- Holds a fan's bearing and its oil, and carries the motor's stator.
- Datum: fan axis at the outlet face, z towards the inlet.
- Frame: glass-filled plastic with a 10 mm hole from z = 1 to 5 and a recess of 12.4 × 1 at the outlet. The tube goes in from there and must neither turn nor creep.
- Circuit board: lies on the frame at z = 5, hole 9.5.
- Stator: bore 9.1 up to z = 18, glued on.
- Inside, from the bottom: magnet 5 × 1.5; thrust pad 5 × 0.5 with its face at z = 3; a washer that spreads to 6.8 mm, between z = 5 and 5.5; a bearing 7.03 mm across from z = 5.5 to 16.5, pressed in; then a felt and a ring, 7 mm across, up to z = 18.
- The magnet must pull on a steel shaft, not on the tube.
- Oil must not leak at the outlet. 40,000 a year.

One turned part with a closed end has no seam for oil to escape through. It is C360 brass, which cuts freely. Brass is also not magnetic, so the magnet's pull goes to the shaft.

The floor is 1 mm thick. Above it a well of 5.1 mm holds magnet and thrust pad one on the other, which puts the pad's face at z = 3. At z = 5 the bore steps out to 7 mm. This ledge carries the washer and leaves it room to spread. The bearing is pressed into the same bore, and felt and ring close the mouth.

Outside, a knurled seat of 10.05 mm bites into the frame's 10 mm hole and stops the tube from turning. The 12 mm flange stops against the recess and sets the height. Above the frame the tube narrows to 9 mm, so board and stator slip over it with room for glue.

Chamfers of 0.3 mm lead in the seat, the bearing and the stator.

The model, in OpenSCAD:

```openscad
// Bearing tube.

$fn = 96;

board_z = 5;
tube_d = 9;
tube_seat_d = 10;
tube_flange_d = 12;
tube_floor = 1;
tube_top = 18;
well_d = 5.1;
tight = 0.05;
bearing_d = 7;
ledge_z = 5;
lead_in = 0.3;

// The seat in the frame is knurled, and drawn plain.
seat = (tube_seat_d + tight) / 2;
tube_outside = [
    [tube_flange_d / 2, tube_floor],
    [seat, tube_floor],
    [seat, board_z - lead_in],
    [seat - lead_in, board_z],
    [tube_d / 2, board_z],
    [tube_d / 2, tube_top - lead_in],
    [tube_d / 2 - lead_in, tube_top]
];

tube_bore = [
    [bearing_d / 2 + lead_in, tube_top],
    [bearing_d / 2, tube_top - lead_in],
    [bearing_d / 2, ledge_z],
    [well_d / 2, ledge_z]
];

// Revolves an outline of [r, z] about z.
module turned(corners) {
    rotate_extrude()
        polygon(corners);
}

turned(concat(
    [[0, 0], [tube_flange_d / 2, 0]],
    tube_outside,
    tube_bore,
    [[well_d / 2, tube_floor], [0, tube_floor]]
));
```
